The left wing of a 40 kg drone needs its upper surface. Ribs, tubes and stringers inside carry bending and twist as far as x = 1,228, where the main tube ends; beyond it the stringers take the bending and the closed skins the twist. The skin holds the aerofoil. x runs outboard from the root, y aft from the main tube's axis, and z = 0 is the seam with the lower skin.

- Root: leading edge y = -120, trailing edge 280, 64 mm thick, 14 mm camber.
- Tip at x = 1,527: y = -90 to 210, 48 mm thick, 15 mm camber.
- Both are four-digit aerofoils with the most camber at 40% of the chord. A 4 mm trailing edge is added evenly from the nose back, which makes each 1.2 mm thicker than stated.
- It is bonded to ribs and to stringers about 45 mm apart.
- An aileron fills the rear from x = 737.5 outward. Its hinge is at y = 150, z = 9, and its round nose has a radius of 16 mm at the inner end and 11.5 mm at the tip.
- M6 screws with 10 mm heads are reached from above at x = 564, y = -34 and 110.
- A 6 mm air-data tube leaves the leading edge at x = 920, on the seam.
- Suction to 1.5 kPa; sun and rain. 50 a year.

As far as the main tube reaches, the loads are in the frame, and the skin only has to hold its curve between supports. Beyond it the skins also carry twist: 1.5 kPa on the last 0.12 m² is 180 N, and 100 mm off the section's middle that makes 18 N m, or 18,000 / (2 x 9,000 mm² x 1.1 mm) = 0.9 MPa. ASA bears about 20 MPa in shear, but between stringers 45 mm apart the skin would buckle first, at about 5.35 x 0.94 x 2,000 MPa x (1.1 / 45)² = 6 MPa. I vacuum-form it from ASA with a 1.1 mm wall and paint it. Taken as a loose strip between two stringers, it bulges about 0.4 mm under 1.5 kPa; bonded on, it bulges less.

The seam at z = 0 leaves an open half-shape that lifts straight off its tool. At the trailing edge the skin turns down into a 2 mm rim, which meets the lower skin's and gives the glue a face.

The aileron's place is routed out from x = 736, which leaves a 1.5 mm gap at its inner end, and back from y = 141. The skin's edge therefore covers the front of the aileron's nose, by 7 mm at the inner end and 2.5 mm at the tip.

Two 13 mm holes pass the screw heads and a key. The air-data tube gets half of a 6.2 mm hole here; the lower skin has the rest.

CAD program (CadQuery, mm):

```python
"""Wing upper skin left."""

import math
import cadquery as cq

BOND = 0.15
PLAY = 0.2  # of a tab or tube in its cut hole
DRAFT = math.tan(math.radians(5))  # of a formed wall at its rim
SKIRT, RIM_DIP = 10, 0.3  # how far a shell's room runs on past its rim and its open ends, and how far its curve does
ROUTED, TOOL_EDGE = 2.6, 0.25  # an inside corner of a skin, seen from above, and inside its trailing edge
SKIN, EDGE = 1.1, 2  # EDGE is half the trailing edge: two formed rims meet there
BOOM_X = 564
POST_Y = (-34, 110)
BOLT_WAY = 13  # the hole over each M6 screw; a silicone plug closes it against rain
ROWS = ((0, -120, 280, 64, 14), (1527, -90, 210, 48, 15))  # x, leading edge, trailing edge, thickness, camber
SPAN = ROWS[-1][0]
HINGE_Y, COVE = 150, 9
AILERON_X = 736
PITOT_D = 6
PITOT_X = 928 - 16 / 2
FAR = 2000


def steps(start, end, count):
    return [start + (end - start) * k / count for k in range(count + 1)]


def solve(rises, low, high):
    """Where a rising function passes zero."""
    for _ in range(40):
        middle = (low + high) / 2
        low, high = (low, middle) if rises(middle) > 0 else (middle, high)
    return low


def blend(s):
    """The row at s."""
    return [a + (b - a) * s / SPAN for a, b in zip(*ROWS)]


def naca(u):
    """Half the thickness and the camber of a four-digit aerofoil, each as a share of its greatest."""
    thick = 5 * (0.2969 * math.sqrt(u) - 0.126 * u - 0.3516 * u**2 + 0.2843 * u**3 - 0.1036 * u**4)
    return thick, 1 - ((u - 0.4) / (0.4 if u < 0.4 else 0.6)) ** 2


def foil(s, t):
    """The point (y, z) of section s, from the leading edge at t = 0 to the trailing edge at t = 1."""
    _, nose, tail, thickness, camber = blend(s)
    u = 1 - math.cos(math.pi * t / 2)
    thick, arch = naca(u)
    return nose + u * (tail - nose), thick * thickness + arch * camber + EDGE * u


def normal(s, t):
    """Outward, as (x, y, z)."""
    (a0, b0), (a1, b1) = foil(s, max(t - 1e-4, 0)), foil(s, min(t + 1e-4, 1))
    (c0, d0), (c1, d1) = foil(s - 0.05, t), foil(s + 0.05, t)
    way = ((c1 - c0) * (b1 - b0) - (d1 - d0) * (a1 - a0), -0.1 * (b1 - b0), 0.1 * (a1 - a0))
    return [part / math.hypot(*way) for part in way]


def inset(s, t, depth):
    """The point of section s that lies so deep under the surface."""
    source, way = s, (0, 0, 0)
    for _ in range(3):
        way = normal(source, t)
        source = s + depth * way[0]
    a, b = foil(source, t)
    return a - depth * way[1], b - depth * way[2]


def edge_lean(s):
    """How far the rim of a swept trailing edge leans out, along the chord."""
    return 0.65 * SKIN * math.hypot(1, foil(s + 0.5, 1)[0] - foil(s - 0.5, 1)[0])


def outer_wire(s):
    """A section closed on the parting."""
    points = [foil(s, t) for t in steps(0, 1, 22)]
    return (
        cq.Workplane("YZ", origin=(s, 0, 0))
        .spline(points, parameters=list(range(len(points))))
        .lineTo(points[-1][0] + edge_lean(s), 0)
        .close()
        .val()
    )


def inner_wire(s):
    """An inner section runs on past the parting as a drafted skirt."""
    points = [inset(s, t, SKIN) for t in steps(0, 1, 22)]
    a0 = points[0][0]
    a1, b1 = foil(s, 1)[0] - edge_lean(s), points[-1][1]
    points[0], points[-1] = (a0, -RIM_DIP), (a1 - TOOL_EDGE, b1)
    bend = TOOL_EDGE * (1 - math.sqrt(0.5))
    return (
        cq.Workplane("YZ", origin=(s, 0, 0))
        .spline(points, parameters=list(range(len(points))))
        .threePointArc((a1 - bend, b1 - bend), (a1, b1 - TOOL_EDGE))
        .lineTo(a1 + DRAFT * SKIRT, -SKIRT)
        .lineTo(a0 - DRAFT * SKIRT, -SKIRT)
        .close()
        .val()
    )


def spot(s, a):
    """The plane that touches the surface at s and a, facing out."""
    t = solve(lambda t: foil(s, t)[0] - a, 0, 1)
    return cq.Plane(origin=(s, *foil(s, t)), normal=tuple(normal(s, t)))


# They run on a little past the panel's ends.
stations = steps(-SKIRT, SPAN + SKIRT, 4)
body = cq.Workplane(obj=cq.Solid.makeLoft([outer_wire(s) for s in stations]))
room = cq.Workplane(obj=cq.Solid.makeLoft([inner_wire(s) for s in stations]))

skin = body.intersect(
    cq.Workplane(origin=(0, -FAR, BOND / 2)).box(SPAN - BOND, 2 * FAR, FAR, centered=False)
)

# The opening for the aileron
aileron_y = HINGE_Y - COVE
aileron = (
    cq.Workplane(origin=(AILERON_X, aileron_y, -100))
    .box(SPAN + 20 - AILERON_X, ROWS[0][2] - aileron_y, 200, centered=False)
    .edges("|Z")
    .fillet(ROUTED)
)
skin = skin.cut(aileron)

# Each drilled hole
for y in POST_Y:
    skin = skin.cut(cq.Workplane(spot(BOOM_X, y)).cylinder(10, BOLT_WAY / 2))
pitot = cq.Workplane("XZ", origin=(PITOT_X, blend(PITOT_X)[1], 0)).cylinder(10, (PITOT_D + PLAY) / 2)
skin = skin.cut(pitot)

result = skin.cut(room)
```
